Under a satellite, two springy steel tapes are wound up for launch, and four of these posts keep them from slipping off downwards while also clamping a 1.6 mm circuit board to the frame. Counting from the board's outer face, the tapes occupy 0.7 to 6.7 mm, a plastic former with a 3.8 mm hole for the post reaches to 6.9 mm at two of the four places, and free room ends at 11.4 mm. Behind the board is an aluminium wall 5.5 mm thick with M2 threads, the board's holes are 2.2 mm, and tape and line can push sideways with 3 N at launch; the yearly need is 48.

Screw, spacer and retaining head become one turned part, so these three can't come apart in orbit. Thread locker on the M2 end keeps vibration from unscrewing the post.

The stem is 3.5 mm in diameter, which enters the former's 3.8 mm hole, and its shoulder presses the board down. The 8 mm head starts 9 mm from the board, well clear of the tapes and the former, and ends at 10 mm. A short cone strengthens its root. A slot of 0.6 mm takes a screwdriver.

The M2 end is 6 mm long and puts 4.4 mm into the wall. Next to the shoulder it has a 1.5 mm relief, so that the shoulder seats flat. That is the weakest section: 3 N at 7.8 mm gives about 70 MPa in bending. Aluminium 7075 has ample reserve there and stays light. The part is anodised black.

The part in CadQuery (millimetres):

```python
"""Tape post."""

import cadquery as cq

M2 = 2
POST_D, POST_L, POST_HEAD_D, POST_HEAD_T, POST_CONE = 3.5, 10, 8, 1, 0.8
POST_THREAD, POST_RELIEF, POST_SLOT = 6, (1.5, 1.1), (0.6, 0.6)


def turned(profile):
    """A solid of revolution from points (radius, length) that begin and end on the axis."""
    return cq.Workplane("XZ").polyline(profile).close().revolve(360, (0, 0), (0, 1))


POST_PROFILE = [(0, -POST_THREAD), (M2 / 2 - 0.3, -POST_THREAD), (M2 / 2, 0.3 - POST_THREAD), (M2 / 2, -POST_RELIEF[1]), (POST_RELIEF[0] / 2, -POST_RELIEF[1]), (POST_RELIEF[0] / 2, 0), (POST_D / 2, 0),
                (POST_D / 2, POST_L - POST_HEAD_T - POST_CONE), (POST_D / 2 + POST_CONE, POST_L - POST_HEAD_T), (POST_HEAD_D / 2, POST_L - POST_HEAD_T), (POST_HEAD_D / 2, POST_L), (0, POST_L)]

post = turned(POST_PROFILE).cut(
    cq.Workplane("XY", origin=(0, 0, POST_L)).rect(POST_HEAD_D, POST_SLOT[0]).extrude(-POST_SLOT[1])  # for the driver
)

result = post
```
